This housing holds the signal contacts and plug on the rim of a robot tool changer. Datum: the middle contact of the upper row, on the front face; y points away from the wrist axis, z toward the tool.

- Contacts: 1.5 mm shanks at 3.55 mm pitch, five at y 0 and four at y −5.1. Each carries 3 A at 50 V.
- Circuit board: 19.2 mm wide, y −6.8 to 7.9, front at z −6.45, fitted from the rear with the plug soldered on.
- D-sub plug: flange seats at y 12.2, centred at z −7.25; its body is 19.2 × 10.7 mm; two 2.5 mm thread-forming studs, 25 mm apart.
- Rear plate at z −14, with four 2.2 mm thread-forming screws at x ±12.7, y 4.1 and −5.1.
- The changer's rim passes at y −9.3.
- A 150 N knock toward −z at y 10.2.
- 1,500 a year.

It has to insulate nine contacts and hold six thread-forming screws and studs, which suits a moulding in glass-filled PBT. At 1,500 a year a mould replaces milling from the rear and the top.

The mould opens along z, with 0.6° of draft, and one slide forms the whole top face, which has no draft, together with its holes. Board and plug come as one soldered unit, so the top wall has a notch open to the rear and the unit slides straight in.

Walls are 1.6 mm, or 1.75 mm at the sides and bottom, where the draft adds to them. Around the contacts the face thickens to 3.6 mm, giving the pressed shanks more length to hold in; their holes are 1.49 mm. The screw pilots run through to the front face. Pockets core out the bosses for the plug's studs, to avoid thick plastic.

The outside is 30.4 mm wide at the face. With its draft it reaches y −8.85 at the rear, still clear of the rim.

The part in CadQuery (millimetres):

```python
"""Signal housing."""

import cadquery as cq

BLOCK_W = 30.4
BLOCK_TOP = 12.2
BLOCK_BOTTOM = -8.7
BLOCK_R = 2
BLOCK_T = 14
WALL = 1.6
DRAFT = 0.6
ROOM_W = 19.8
CONTACT_PITCH = 3.55
CONTACT_ROW = -5.1
CONTACTS = [((2 - k) * CONTACT_PITCH, 0) for k in range(5)] + [((1.5 - k) * CONTACT_PITCH, CONTACT_ROW) for k in range(4)]  # ways 1 to 9
CONTACT_HOLE_D = 1.49  # the contact's knurl bites into it
CONTACT_RIB = (3, 3.6)  # width and depth
GATE_Y = 5.8
GATE_DIMPLE = (2.6, 0.4)
GATE_D = 1.2
HOUSING_SCREW_X = 12.7
HOUSING_SCREW_YS = (4.1, CONTACT_ROW)
HOUSING_SCREWS = [(side * HOUSING_SCREW_X, y) for side in (-1, 1) for y in HOUSING_SCREW_YS]
HOUSING_PILOT = (1.9, 6)
HOUSING_CLEAR_D = 2.4
BOSS_WALL = 2.3  # from a screw's axis
POST_BOSS_DEPTH = 10
POST_PILOT = (2.1, 6.2)
CORING = (2.4, 2.8, 4.5)  # width, height and depth of the pockets that core out the post bosses
DSUB_Z = -7.25
DSUB_REAR = (19.2, 10.7, 4)
POST_PITCH = 25
DSUB_NOTCH_Z = DSUB_Z + DSUB_REAR[1] / 2 + 0.1


def rounded_block(plane, origin, width, height, radius, depth, taper):
    """A drafted block with rounded corners, its first face centred on the origin."""
    profile = cq.Sketch().rect(width, height).vertices().fillet(radius)
    return cq.Workplane(plane, origin=origin).placeSketch(profile).extrude(depth, taper=taper)


def housing_top_features():
    """Pilot holes for the jack posts and the pockets that core out their bosses; they open to the top face."""
    rooms = (
        cq.Workplane("XZ", origin=(0, BLOCK_TOP, 0))
        .pushPoints([(-POST_PITCH / 2, DSUB_Z), (POST_PITCH / 2, DSUB_Z)])
        .circle(POST_PILOT[0] / 2)
        .extrude(POST_PILOT[1])
    )
    for side in (-1, 1):
        origin = (side * POST_PITCH / 2, BLOCK_TOP, -WALL - CORING[1] / 2)
        rooms = rooms.union(rounded_block("XZ", origin, CORING[0], CORING[1], 0.5, CORING[2], 1))
    return rooms


def housing_outside():
    height = BLOCK_TOP - BLOCK_BOTTOM + 2 * BLOCK_R
    outside = rounded_block("XY", (0, BLOCK_BOTTOM + height / 2, 0), BLOCK_W, height, BLOCK_R, -BLOCK_T, -DRAFT)
    outside = outside.cut(
        cq.Workplane("XY", origin=(0, BLOCK_TOP, -BLOCK_T / 2))
        .box(2 * BLOCK_W, 10 * BLOCK_R, 2 * BLOCK_T, centered=(True, False, True))
    )
    # The pin gate's mark lies in a dimple
    dimple = cq.Solid.makeCone(
        GATE_DIMPLE[0] / 2 - GATE_DIMPLE[1],
        GATE_DIMPLE[0] / 2,
        GATE_DIMPLE[1],
        pnt=cq.Vector(0, GATE_Y, -GATE_DIMPLE[1]),
    )
    mark = cq.Workplane("XY", origin=(0, GATE_Y, 0)).circle(GATE_D / 2).extrude(-GATE_DIMPLE[1])
    return outside.cut(cq.Workplane(obj=dimple)).union(mark)


inner_w, low, high = BLOCK_W - 2 * WALL, BLOCK_BOTTOM + WALL, BLOCK_TOP - WALL
upper, lower = HOUSING_SCREW_YS
housing = housing_outside()

# Room for the board, bays between the screw bosses, and the D-sub's notch
for width, y0, y1, floor in (
    (ROOM_W, low, high, -WALL),
    (inner_w, lower + BOSS_WALL, upper - BOSS_WALL, -WALL),
    (inner_w, upper + BOSS_WALL, high, -POST_BOSS_DEPTH),
    (ROOM_W, high - 2, BLOCK_TOP + 2, DSUB_NOTCH_Z),
):
    housing = housing.cut(
        rounded_block("XY", (0, (y0 + y1) / 2, -BLOCK_T), width, y1 - y0, 0.6, BLOCK_T + floor, DRAFT)
    )

rib_depth = WALL - CONTACT_RIB[1]
rib_low, rib_high = low - 0.5, CONTACT_ROW + CONTACT_RIB[0] / 2
housing = housing.union(
    cq.Workplane("XY", origin=(0, 0, -WALL))
    .slot2D(4 * CONTACT_PITCH + CONTACT_RIB[0], CONTACT_RIB[0])
    .extrude(rib_depth, taper=DRAFT)
).union(
    rounded_block(
        "XY",
        (0, (rib_low + rib_high) / 2, -WALL),
        3 * CONTACT_PITCH + CONTACT_RIB[0],
        rib_high - rib_low,
        0.4,
        rib_depth,
        DRAFT,
    )
)

housing = housing.cut(
    cq.Workplane("XY").pushPoints(CONTACTS).circle(CONTACT_HOLE_D / 2).extrude(-CONTACT_RIB[1])
).cut(
    cq.Workplane("XY").pushPoints(HOUSING_SCREWS).circle(HOUSING_PILOT[0] / 2).extrude(-BLOCK_T)
)
for x, y in HOUSING_SCREWS:
    clearance = cq.Solid.makeCone(
        HOUSING_CLEAR_D / 2 + 0.1,
        HOUSING_CLEAR_D / 2 - 0.05,
        BLOCK_T - HOUSING_PILOT[1],
        pnt=cq.Vector(x, y, -BLOCK_T),
    )
    housing = housing.cut(cq.Workplane(obj=clearance))

result = housing.cut(housing_top_features())
```
